A rope along a crane's boom keeps the camera head level by pulling on this lever, which turns the head's shaft. Datum: the shaft's axis, with the head level.

- Shaft: 20 mm alloy steel 42CrMo4, with a 28 mm shoulder against the lever's outer face. The joint is permanent.
- Rope pin: M10 screw, 55 mm up and 22 mm toward the tail. The rope's centre runs 6.5 mm inboard of the lever's inner face.
- Pull: 2.3 kN with the boom level, 3.2 kN at its lowest; 128 N m about the shaft throughout.
- An M8 bolt, pointing straight down at the shaft's axis, sits 26 mm outboard of the inner face. Its head bears 82 mm above the axis.
- Studio air; 40 a year.

The lever is a short cantilever that also has to offer a horizontal seat for the M8 bolt. One plate with one bend does both, with no second piece to weld.

I cut it from 6 mm S355 and bend it. This steel welds well, but the shaft's 42CrMo4 hardens and can crack beside the weld, so both are preheated to about 300 °C, joined with a low-hydrogen filler and cooled slowly. The plate has strength to spare: just above the boss the plate is about 38 mm wide, and 2,300 N × 36 mm over 6 × 38² / 6 mm³ is near 60 MPa with the boom level. At its lowest, 25° down, bending in the plate's plane and tension still make about 60 MPa, but the rope also pulls 9.5 mm off the plate's middle. That bends the plate sideways, 1,350 N × 9.5 mm over 38 × 6² / 6 mm³ or 56 MPa, and twists it, 2,900 N × 9.5 mm over 0.3 × 38 × 6² mm³ or 67 MPa of shear. Together this is at most √(116² + 3 × 67²), near 165 MPa, under half of the steel's 355 MPa yield.

A 38 mm round boss surrounds the 20.2 mm shaft hole and gives the weld its land. A 28 mm wide arm slants from there to the rope's 10.2 mm hole, and a straight 32 mm strip runs up to the bend. The tab turns outward at 82 mm and is 38 mm long, with a 9 mm hole for the bolt. The inside bend radius is 8 mm.

The part in build123d (millimetres):

```python
"""Level lever. The shaft's axis is z, which runs outboard from the lever's inner face; x points up, and y away from the tail."""

from build123d import *

PIN_D = 20  # the shaft
YOKE_IN = 78
ROPE_UP = 55
ROPE_BACK = 22  # the rope's pins lean to the tail, so that its arm stays over 40 at every lift
LEVER_T = 6
LEVER_W = 32
LEVER_H = 82
LEVER_TAB = 38
LEVER_BEND = 8
NOSE_HEAD_D = 36
KEEPER_X = 104
CLEAR = {3: 3.4, 4: 4.5, 5: 5.5, 6: 6.6, 8: 9, 10: 11, 12: 13.5}
X, Y, Z = Vector(1, 0, 0), Vector(0, 1, 0), Vector(0, 0, 1)
UP = (Align.CENTER, Align.CENTER, Align.MIN)


def seat(spot=(0, 0, 0), up=Z, across=None):
    """A place whose z points along up, and whose x points along across."""
    up = Vector(up).normalized()
    return Plane(origin=spot, x_dir=across or (Y if abs(up.X) > 0.9 else X - up * up.X), z_dir=up).location


def bosses(d, spots, way, length, mode=Mode.ADD):
    with Locations(*[seat(spot, way) for spot in spots]):
        Cylinder(d / 2, length, align=UP, mode=mode)


def holes(d, spots, way, depth):
    bosses(d, spots, way, depth, Mode.SUBTRACT)


def outline(*corners, plane=Plane.XY):
    """A flat outline. A corner is (x, y) or (x, y, radius)."""
    with BuildSketch(plane) as shape:
        Polygon(*[c[:2] for c in corners], align=None)
        for x, y, radius in (c for c in corners if len(c) > 2):
            fillet(shape.vertices().sort_by_distance((x, y, 0))[0], radius)
    return shape.sketch


t = LEVER_T
with BuildPart() as lever:
    extrude(outline((0, 0), (LEVER_H, 0, LEVER_BEND + t), (LEVER_H, LEVER_TAB), (LEVER_H - t, LEVER_TAB), (LEVER_H - t, t, LEVER_BEND), (0, t), plane=Plane.XZ), LEVER_W / 2, both=True)
    bosses(NOSE_HEAD_D + 2, [(0, 0, 0)], Z, t)
    with BuildSketch():
        SlotCenterPoint((ROPE_UP / 2, -ROPE_BACK / 2), (0, 0), LEVER_W - 4)
    extrude(amount=t)
    holes(PIN_D + 0.2, [(0, 0, 0)], Z, t)
    holes(10.2, [(ROPE_UP, -ROPE_BACK, 0)], Z, t)
    holes(CLEAR[8], [(LEVER_H, 0, KEEPER_X - YOKE_IN)], -X, t)

result = lever.part
```
